An idler pulley for a toothed belt turns on a fixed 15 mm axle between two bracket cheeks that are 80 mm apart inside. The pulley is 46 mm wide and has a sealed 6002 ball bearing flush with each end; the bearing's inner ring is 20.4 mm across. A ring on each side must keep the pulley in the middle and touch nothing that turns. The pulley may float endways by up to 0.3 mm but must never be squeezed. There are two such pulleys in each robot, so 480 rings a year.

The length decides whether the pulley runs freely. The two gaps together are 80 - 46 = 34 mm; taking off 0.2 mm for float and halving the rest gives 16.9 mm a ring.

At 20 mm outside, the ring bears only on the bearing's inner ring and stays clear of seal and outer ring. The 15.5 mm bore slips over the axle without care, since the ring has no need to be centred exactly. That leaves a wall of 2.25 mm, ample for a part that only locates.

It is turned from free-cutting bar, parted off and faced to length. The outer edges are broken by 0.3 mm, which leaves most of the narrow end face to bear.

The model, in CadQuery:

```python
"""Axle spacer."""

import cadquery as cq

EDGE = 0.3
END_FLOAT = 0.2
PULLEY_W = 46
FORK_W = 80
AXLE_SPACER_BORE, AXLE_SPACER_D, AXLE_SPACER_L = 15.5, 20, (FORK_W - PULLEY_W - END_FLOAT) / 2


result = (
    cq.Workplane("XY")
    .circle(AXLE_SPACER_D / 2)
    .extrude(AXLE_SPACER_L)
    .faces("<Z or >Z")
    .edges()
    .chamfer(EDGE)
    .cut(cq.Workplane("XY").circle(AXLE_SPACER_BORE / 2).extrude(AXLE_SPACER_L))
)
```
